At the top of a fixed column tube, 80 mm outside and 76 mm bore, a part is needed that guides a sliding 50 mm anodised tube and closes the gap round it. With the column's top edge as datum, four 8 mm rods at radius 31.5, on the diagonals, end 0.5 mm below it and have M4 threads that pull the part down; a 6 mm switch tube at radius 34.5, on the left, ends 2 mm below and needs its tip held. The part also holds a felt wiping ring, 54 mm outside and 3 mm thick. A head comes down to 40 mm above the datum, and an 83 mm ring must pass over everything before the head is fitted. With the head down, three screw heads that stand 1.65 mm out of the sliding tube reach down to 33.15 mm above the datum, and a camera bracket hangs in front, 45 mm from the axis. Side pushes press the sliding tube on it with up to 84 N; 100 a year, indoors, unlubricated.

Sliding dry on anodised aluminium points to acetal, turned from thick-walled tube, so guide, wiper seat and cover are one piece. The bore is 50.3 mm and 40 mm long, of which the felt's groove and the lead-in take 3.5 mm. At 84 N the mean pressure is 84 / (50 × 36.5) = 0.046 MPa.

A 75.7 mm spigot reaches 8 mm into the column, and an 80 mm shoulder rests on its edge. Above that the body narrows to 74 mm and ends at 32 mm, 8 mm below the lowered head, but only 1.15 mm below the screw heads on the sliding tube.

The rods enter 8.1 mm seats whose floors lie level with the datum. The rods end 0.5 mm short of them, so the screws clamp the shoulder on the tube. Counterbores 4.5 mm deep sink the screw heads.

The felt lies in a 54 × 3 mm groove, 20 mm up. A notch 6.2 mm wide and 7 mm deep takes the switch tube's tip. It has a conical mouth, because the fitter can't see the tip as the collar goes on.

CAD program (CadQuery, mm):

```python
"""Collar."""

import math
import cadquery as cq

CLEAR = {2.5: 2.9, 3: 3.4, 4: 4.5, 5: 5.5, 6: 6.6, 8: 9, 12: 13.5}  # ISO 273, medium
EDGE = 0.5  # lead-in and edge break
COLUMN_D, COLUMN_WALL, COLUMN_TOP = 80, 2, 508
COLLAR_D = 74
COLLAR_TOP = 540
ROD_R = 31.5
ROD_SEAT = 8.1
PROFILE_PLAY = 0.3  # on the diameter, against drawn tube
COLLAR_BORE = 50.3
COLLAR_SPIGOT = 8
COLLAR_SEAT = (7.6, 4.5)
WIPER = (54, 3)
WIPER_DROP = 12
REED_R = 34.5
STEM_NOTCH = (6.2, 7)
STEM_LEAD_IN = 0.8


def polar(r, degrees):
    return r * math.cos(math.radians(degrees)), r * math.sin(math.radians(degrees))


def circle_of(r, angles):
    return [polar(r, a) for a in angles]


DIAGONALS = (45, 135, 225, 315)
RODS = circle_of(ROD_R, DIAGONALS)
SPIGOT_D = COLUMN_D - 2 * COLUMN_WALL - PROFILE_PLAY
COLLAR_L = COLLAR_TOP - COLUMN_TOP
COLLAR_OUTLINE = [(SPIGOT_D / 2 - EDGE, -COLLAR_SPIGOT), (SPIGOT_D / 2, EDGE - COLLAR_SPIGOT), (SPIGOT_D / 2, 0), (COLUMN_D / 2, 0), (COLUMN_D / 2, 2), (COLLAR_D / 2, 3),
                  (COLLAR_D / 2, COLLAR_L - 1), (COLLAR_D / 2 - 1, COLLAR_L)]
COLLAR_INSIDE = [(COLLAR_BORE / 2 + EDGE, -COLLAR_SPIGOT), (COLLAR_BORE / 2, EDGE - COLLAR_SPIGOT), (COLLAR_BORE / 2, COLLAR_L)]
WIPER_AT, STEM_MOUTH = COLLAR_L - WIPER_DROP, STEM_NOTCH[0] + 2 * STEM_LEAD_IN


def stem_notch():
    """Open toward the outer column, whose wall closes it."""
    return (
        cq.Workplane("XY", origin=(-COLUMN_D / 2, 0, -COLLAR_SPIGOT))
        .slot2D(COLUMN_D - 2 * REED_R + STEM_NOTCH[0], STEM_NOTCH[0])
        .extrude(STEM_NOTCH[1])
    )


collar = (
    cq.Workplane("XZ")
    .polyline(COLLAR_OUTLINE + COLLAR_INSIDE[::-1])
    .close()
    .revolve(360, (0, 0), (0, 1))
)
wiper = cq.Workplane("XY", origin=(0, 0, WIPER_AT)).circle(WIPER[0] / 2).extrude(WIPER[1])
collar = collar.cut(wiper)
collar = (
    collar.copyWorkplane(cq.Workplane("XY", origin=(0, 0, COLLAR_L)))
    .pushPoints(RODS)
    .cboreHole(CLEAR[4], *COLLAR_SEAT, depth=COLLAR_L)
)
rod_seats = cq.Workplane("XY").pushPoints(RODS).circle(ROD_SEAT / 2).extrude(-COLLAR_SPIGOT)
lead_in = cq.Workplane(
    obj=cq.Solid.makeCone(STEM_MOUTH / 2, 0, STEM_MOUTH / 2, cq.Vector(-REED_R, 0, -COLLAR_SPIGOT), cq.Vector(0, 0, 1))
)
collar = collar.cut(rod_seats).cut(stem_notch()).cut(lead_in)

result = collar
```
